One side of a robot's tilting hand hangs on this part, and the hand motor's leads, a 12 mm bundle, leave through it and are clipped to its outer end. From the hand's seat, z = 0 and outward: the hand has an 89 mm pilot bore, 3 mm deep, round a 48 mm cable hole. An oil seal for a 95 mm shaft occupies z = 7 to 13. A taper roller bearing with a 100 mm bore has its inner ring's back at z = 43, and its preload is set from this side. The trunnion goes in from outside, through seal and bearing, and carries up to about 7 kN across its axis; a cover leaves room to z = 70. Production is 400 a year.

Everything must pass through the bearing from outside, so the diameters grow outward: 89 mm pilot, 95 mm seal track, 100 mm bearing seat, 112 mm collar. The track is 2.5 mm smaller in radius than the bearing's bore and isn't scratched by it. A cone between pilot and track, from z = 3 to 9, opens the seal's lip.

The collar begins at z = 44. That leaves 1 mm for a shim, which sets the preload.

The part is turned from 42CrMo4 bar, which suits a seal's track, and track and seat are ground. A 48 mm bore continues the hand's cable hole and widens at its mouth. Six M8 screws on a 72 mm circle fit between bore and pilot, with sunk heads. At 25 kN each and a friction of 0.12 they hold 18 kN against 7. An M6 thread for the cable clip lies midway between two heads.

CAD program (build123d, mm):

```python
"""Trunnion."""

import math
from typing import NamedTuple
from build123d import *

X, Y, Z = Vector(1, 0, 0), Vector(0, 1, 0), Vector(0, 0, 1)
CUT = Mode.SUBTRACT


def at(x, y, z, way=Z):
    """A place whose own z points along way."""
    across = Y if abs(way.X) > 1e-6 and abs(way.Y) < 1e-6 else X if abs(way.X) < 1e-6 else Z
    return Plane((x, y, z), across, way).location


def polar(radius, angle):
    return radius * math.cos(math.radians(angle)), radius * math.sin(math.radians(angle))


def circle(place, diameter, count, first=0):
    """Places on a bolt circle."""
    return [place * Pos(*polar(diameter / 2, first + 360 * k / count)) for k in range(count)]


class Screws(NamedTuple):
    """A set of screws. Each place lies on the mouth of the tapped hole, z toward the head, which bears grip above it."""
    places: list
    d: float
    length: float
    grip: float

    @property
    def depth(self):
        return self.length - self.grip + max(2, math.ceil(1.5 * PITCH[self.d]))

    def within(self, place):
        """The same set in the coordinates of a piece that stands at place."""
        return self._replace(places=[place.inverse() * p for p in self.places])

    def on(self, *places):
        return self._replace(places=[q * p for q in places for p in self.places])


class Ring(NamedTuple):
    """A bearing, seal, nut, bush or circlip."""
    bore: float
    outer: float
    width: float
    tight: float = 0.02

    @property
    def seat(self):
        """The bore that it is pressed into."""
        return self.outer - self.tight

    @property
    def shaft(self):
        """The shaft that it is pressed onto."""
        return self.bore + self.tight


LEAD_IN = 0.8
PITCH = {2.5: 0.45, 3: 0.5, 4: 0.7, 5: 0.8, 6: 1, 8: 1.25, 10: 1.5, 12: 1.75, 14: 1.5, 16: 2, 20: 2.5, 22: 1.5, 24: 3, 30: 1.5, 36: 2, 40: 1.5, 60: 2, 120: 2}
CLEARANCE = {2.5: 2.7, 3: 3.4, 4: 4.5, 5: 5.5, 6: 6.6, 8: 9, 10: 11, 12: 13.5, 16: 17.5, 20: 22, 24: 26}
COUNTERBORE = {5: 10, 6: 11, 8: 15, 10: 18, 12: 20, 16: 26, 20: 33, 24: 40}
CHANNEL_ROOF = 52
TILT_BEARING = Ring(100, 140, 25, 0.05)
TILT_SEAL = Ring(95, 120, 6)
TILT_SHIM = Ring(100.2, 120, 1)
TILT_HUB = [(89, 0, 3), (TILT_SEAL.bore, 9, 18)]
TRUNNION, TRUNNION_BORE = [*TILT_HUB, (TILT_BEARING.shaft, 18, 43 + TILT_SHIM.width), (112, 43 + TILT_SHIM.width, 48)], [(48, 0, 44), (53, 48, 48)]
TRUNNION_SCREWS = Screws(circle(Location(), 72, 6), 8, 55, 39)
MAIN_BUNDLE = 30
ARM_BUNDLE = 22
HAND_BUNDLE = 12
CLIP_BAND = 2.5
CLIPS = {"gate": (at(374, 0, 121, -Z) * Rot(0, 0, 90), MAIN_BUNDLE), "channel": (at(-150, 0, CHANNEL_ROOF, -Z) * Rot(0, 0, 90), ARM_BUNDLE),
         "trunnion": (Rot(0, 0, 150) * Pos(-52, 0, TRUNNION[-1][2]), HAND_BUNDLE)}


def outline(points, place=Plane.XY):
    """A sketch through corners (x, y) or (x, y, radius)."""
    corners, runs = [Vector(p[0], p[1]) for p in points], []
    for k, p in enumerate(points):
        here = corners[k]
        a, b = (corners[k - 1] - here).normalized(), (corners[(k + 1) % len(points)] - here).normalized()
        if len(p) < 3 or not p[2]:
            runs.append([here])
            continue
        half = math.radians(a.get_angle(b)) / 2
        back = p[2] / math.tan(half)
        runs.append([here + a * back, here + (a + b).normalized() * (p[2] / math.sin(half) - p[2]), here + b * back])
    if sum(a.cross(b).Z for a, b in zip(corners, corners[1:] + corners[:1])) < 0:
        runs = [run[::-1] for run in runs[::-1]]
    edges = []
    for run, following in zip(runs, runs[1:] + runs[:1]):
        edges += [Edge.make_three_point_arc(*run)] if len(run) > 1 else []
        edges += [Edge.make_line(run[-1], following[0])] if (run[-1] - following[0]).length > 1e-6 else []
    return place * Face(Wire(edges))


def spin(section, place=Location(), mode=Mode.ADD):
    """Revolves a section (radius, z) about the z of place."""
    revolve(place * outline(section, Plane.XZ), Axis(place), mode=mode)


def rounds(places, diameter, z0, z1, mode=CUT):
    """A plain bore, or with Mode.ADD a boss, at each place."""
    with Locations(*[p * Pos(0, 0, (z0 + z1) / 2) for p in (places if isinstance(places, list) else [places])]):
        Cylinder(diameter / 2, abs(z1 - z0), mode=mode)


def stepped(steps, inside=False, edge=LEAD_IN):
    """The line (radius, z) along steps (diameter, z0, z1), with a chamfer on each corner that stands out. A cone spans a gap between two steps."""
    line, way = [], -1 if inside else 1
    for k, (d, z0, z1) in enumerate(steps):
        rises = [way * (d - steps[j][0]) / 2 * (abs(steps[j][end] - z) < 1e-6) if 0 <= j < len(steps) else 9 for j, end, z in ((k - 1, 2, z0), (k + 1, 1, z1))]
        a, b = (min(edge, rise, z1 - z0) for rise in rises)
        line += [(d / 2 - way * a, z0), (d / 2, z0 + a)] if a > 0 else [(d / 2, z0)]
        line += [(d / 2, z1 - b), (d / 2 - way * b, z1)] if b > 0 else [(d / 2, z1)]
    return [p for k, p in enumerate(line) if not k or math.dist(p, line[k - 1]) > 1e-6]


def turned(outside, inside=None, place=Location(), mode=Mode.ADD):
    """A turned body from its outer and inner steps."""
    bore = stepped(inside, True) if inside else [(0, outside[0][1]), (0, outside[-1][2])]
    spin(stepped(outside) + bore[::-1], place, mode)


def tapped(screws, through=0):
    """Tapped holes; blind ones are drilled three pitches deeper."""
    r, core = screws.d / 2, (screws.d - PITCH[screws.d]) / 2
    floor = screws.depth + 3 * PITCH[screws.d]
    section = [(r, -through), (0, -through)] if through else [(r, -screws.depth), (core, -screws.depth), (core, -floor), (0, -floor - core * math.tan(math.radians(20)))]
    with BuildPart() as hole:
        spin([(0, 0), (r, 0), *section])
    add([p * hole.part for p in screws.places], mode=CUT)


def cleared(screws, sunk=0, start=0):
    """Clearance holes, counterbored so far above the heads' seat."""
    rounds(screws.places, CLEARANCE[screws.d], start, screws.grip)
    if sunk:
        rounds(screws.places, COUNTERBORE[screws.d], screws.grip, screws.grip + sunk)


def clip_screw(place, bundle):
    return Screws([place * Pos(bundle / 2 + 10, 0)], 6, 12, CLIP_BAND)


with BuildPart() as part:
    turned(TRUNNION, TRUNNION_BORE)
    cleared(TRUNNION_SCREWS, 10)
    tapped(clip_screw(*CLIPS["trunnion"]))

result = part.part
```
